A lathe spindle's built-in motor sheds about 1.3 kW. This part holds its stator in the cast headstock and carries the heat into water. Stations run forward from the headstock's rear wall, on which it seats. Angles run anticlockwise from the top, seen from the rear.

- Headstock: bore 218 H7 up to 231, then 220; free up to 239. Through the wall come six M5 screws, evenly spaced from 15°, and a 5 mm pin at 165°, all on a 203 mm circle.
- Water: 7 l/min, 3 bar at most, through 7 mm holes in the bore at 199 (in) and 39 (out).
- Drain holes at 219.5 and 14.5 must show a leak before it reaches the winding.
- Stator core: 200.1 mm outside, from 31 to 171, with a key 4 mm wide standing 2 mm out at 45°. Coil ends, 186 mm outside, reach 25 mm past each face; cast resin fills the gap between them and this part.
- Torque: 114 N m, held even if the water fails.
- 400 a year.

The core sits 0.1 tight in a 200 bore, so heat crosses without an air gap. Eight spiral turns run round the outside, 13 wide and about 4 deep. At 7 l/min the water moves at 117 cm³/s / 0.52 cm², or 2.2 m/s, fast enough to be turbulent. A wider ring groove at each end meets the headstock's holes.

Two O-rings guard each end, with a groove between them over the drain.

Aluminium conducts about three times as well as steel. That matters at the rear coil end, which lies beyond the spiral. But aluminium also grows more: 45 K of warming frees the core (0.1 / (200 x 11e-6)). A broached keyway then takes the torque.

At the rear the bore narrows to 192. This lip stops the core, lets the coil end through, and gives wall for the M5 threads, which would break into a 200 bore.

The outside is finished to 217.88, as I expect the core to swell it by 0.08. Hard anodising resists the water, but a coat 0.05 thick adds about 0.05 to the diameter, more than the 0.04 of play that is left in the headstock. So the outside is turned to 217.83 before it, and the 200 bore, the keyway, the pin hole and the M5 threads are masked to keep their fits.

CAD program (CadQuery, mm):

```python
"""Cooling jacket.

z = 0 is its front end, and z runs rearward, toward the tail: it is 232 less the brief's station. x points up.
The stations in the code (_X) are 289 less the brief's.
"""

import cadquery as cq

SLIP = 0.04  # play in the headstock's bore, on the diameter
EDGE = 1
CORD_GROOVE = 4
CORD_SINK = 5
PITCH = {4: 0.7, 5: 0.8, 6: 1, 8: 1.25, 10: 1.5, 12: 1.75}
THREAD_L = 12  # usual depth of the small blind threads
LIFT_X = (17, 274.5)
JACKET_BORE = 218
CORE_X = 118
CORE_L = 140
CORE_END_X = CORE_X + CORE_L
STATOR_D = 200
STATOR_BORE = 140
STATOR_KEY, STATOR_KEY_ANGLE, KEY_PLAY = (40, 4, 4), 45, 0.2  # DIN 6885 A, behind a tooth; holds the core when a hot jacket lets go
JACKET_KEYWAY_R = (STATOR_D + STATOR_KEY[2]) / 2 + KEY_PLAY
JACKET_X, JACKET_END_X, JACKET_LIP_D = 57, 289, 192
JACKET_SWELL = 0.08  # the core widens the jacket by this much as it is shrunk in
JACKET_D = JACKET_BORE - SLIP - JACKET_SWELL
JACKET_SEALS_X, LEAKS_X = (62, 77, 264.5, 284), (69.5, LIFT_X[1])
SPIRAL_X, SPIRAL_LEAD, SPIRAL_TURNS, SPIRAL_W, SPIRAL_ROOT = 90, 20, 8, 13, 210
SPIRAL_END_X = SPIRAL_X + SPIRAL_TURNS * SPIRAL_LEAD
HEADER_ROOT, HEADER_W, LEAK_ROOT, LEAK_W = 209, 15, 215, 3
JACKET_SCREWS, JACKET_PIN = (203, 6, 15), (203, 1, 165)
PIN_D = 5
PIN_DEPTH = 11


def section(zero, *corners):
    """Half section of a round piece, from corners given as (diameter, station)."""
    return cq.Workplane("XZ").polyline([(d / 2, x - zero) for d, x in corners]).close()


def band(inner, outer, z, width):
    """Half section of a groove or ring that is centred on z."""
    return section(-z, (inner, -width / 2), (outer, -width / 2), (outer, width / 2), (inner, width / 2))


def seal_groove(bore, z):
    return band(bore - CORD_SINK, bore, z, CORD_GROOVE)


def drilled(d, depth):
    """A blind hole below z = 0, with the drill's point."""
    return section(0, (0, 0), (d, 0), (d, -depth), (0, -depth - 0.3 * d)).revolve()


def tapped(d, depth):
    """A blind thread below z = 0; the core hole runs three pitches further."""
    pitch = PITCH[d]
    core = drilled(round(d - pitch, 1), depth + 3 * pitch)
    return core.union(cq.Workplane("XY").circle(d / 2).extrude(-depth))


def rearward(pattern, z, hole):
    """Holes in a face that looks toward the tail."""
    circle, count, first = pattern
    return (
        cq.Workplane("XY", origin=(0, 0, z))
        .polarArray(circle / 2, first, 360, count)
        .eachpoint(lambda place: hole.val().moved(place), useLocalCoordinates=True)
    )


def keyway(inner, outer, length):
    """The stator's keyway between two radii."""
    return (
        cq.Workplane("XY")
        .box(outer - inner, STATOR_KEY[1], length, centered=(False, True, False))
        .translate((inner, 0, 0))
        .rotate((0, 0, 0), (0, 0, 1), STATOR_KEY_ANGLE)
    )


zero, outside = JACKET_X, JACKET_D
path = cq.Wire.makeHelix(SPIRAL_LEAD, SPIRAL_LEAD, SPIRAL_ROOT / 2)
turn = (
    band(SPIRAL_ROOT, JACKET_BORE + 2, 0, SPIRAL_W)
    .sweep(path, isFrenet=True)
    .rotate((0, 0, 0), (0, 0, 1), 90)
)

jacket = section(
    zero, (STATOR_D + 2 * EDGE, JACKET_X), (outside - EDGE, JACKET_X), (outside, JACKET_X + EDGE / 2), (outside, JACKET_END_X - EDGE),
    (outside - 2 * EDGE, JACKET_END_X), (JACKET_LIP_D + 2 * EDGE, JACKET_END_X), (JACKET_LIP_D, JACKET_END_X - EDGE),
    (JACKET_LIP_D, CORE_END_X), (STATOR_D, CORE_END_X), (STATOR_D, JACKET_X + 3)).revolve()
for x in (SPIRAL_X, SPIRAL_END_X):  # inlet and outlet rings
    jacket = jacket.cut(band(HEADER_ROOT, JACKET_BORE, x - zero, HEADER_W).revolve())
for k in range(SPIRAL_TURNS):
    jacket = jacket.cut(turn.translate((0, 0, SPIRAL_X - zero + k * SPIRAL_LEAD)))
for x in JACKET_SEALS_X:
    jacket = jacket.cut(seal_groove(JACKET_BORE, x - zero).revolve())
for x in LEAKS_X:
    jacket = jacket.cut(band(LEAK_ROOT, JACKET_BORE, x - zero, LEAK_W).revolve())
jacket = (
    jacket
    .cut(keyway(STATOR_BORE / 2, JACKET_KEYWAY_R, JACKET_END_X - zero))
    .cut(rearward(JACKET_SCREWS, JACKET_END_X - zero, tapped(5, THREAD_L)))
    .cut(rearward(JACKET_PIN, JACKET_END_X - zero, drilled(PIN_D, PIN_DEPTH)))
)

result = jacket
```
